The lid closes a small plastic switch box on a valve actuator and comes off for setting and repair.

- The box's rim is flat, 43 by 77 mm, with 4.2 mm corner radii. The lid should match it. One long edge of the rim lies against the actuator's flat metal face, which rises past the lid.
- Four M3 threaded inserts sit flush in the rim, each 4.2 mm in from both edges.
- The tallest part inside ends 1.5 mm below the rim, and it moves. No wire or part is fixed to the lid.
- Nothing should stand proud on top to catch sleeves or cables.
- Indoor use, 24 V circuits, up to 80 °C.
- 500 a year, matching the black box in colour and texture.

With only 1.5 mm of room underneath and nothing to carry, the lid can be a plain plate. I mould it in black PBT-GF30 V0, a flame-retardant grade that insulates and keeps its shape at 80 °C. At this volume a tool with a straight pull and no slides is easy to pay for.

It is 2.5 mm thick throughout, because an even wall cools evenly and stays flat. The underside has no ribs, which keeps the full 1.5 mm over the moving part.

The outline is 42.7 by 77 mm where it meets the rim. From there the edges draw in by 1° toward the top, and a 0.6 mm round takes off the sharp edge. At the rim's full 43 mm, the long edge beside the actuator would touch its metal face with no gap, and a lid moulded slightly over size would jam there. I set that edge back by 0.3 mm, which leaves a strip of the rim that wide bare; the holes stay in line with the inserts.

Four 3.4 mm holes line up with the inserts. Each has a 90° countersink, 6.3 mm across, so M3 heads sit flush with the surface. About 1 mm of straight hole remains under each countersink, enough to keep the plastic from splitting at a knife edge.

The part in CadQuery (millimetres):

```python
"""Box lid. z = 0 is the underside, on the rim; x = 0 is the actuator's face; y = 0 lies 9.5 mm in from a short edge."""

import cadquery as cq

BOX_L = 43
BOX_W = 77
BOX_Y = 29
EAR_R = 4.2
LID_T = 2.5
FACE_GAP = 0.3  # between the long edge and the actuator's face
DRAFT = 1
LID_PLACES = [(x, BOX_Y + side * (BOX_W / 2 - EAR_R)) for x in (EAR_R, BOX_L - EAR_R) for side in (-1, 1)]

plan = cq.Sketch().rect(BOX_L - FACE_GAP, BOX_W).vertices().fillet(EAR_R).reset()

lid = (
    cq.Workplane("XY", origin=((BOX_L + FACE_GAP) / 2, BOX_Y, 0))
    .placeSketch(plan)
    .extrude(LID_T, taper=DRAFT)
    .faces(">Z")
    .edges()
    .fillet(0.6)
    .faces(">Z")
    .workplane(origin=(0, 0, LID_T))
    .pushPoints(LID_PLACES)
    .cskHole(2 * 1.7, 2 * 3.15, 90)
)

result = lid
```
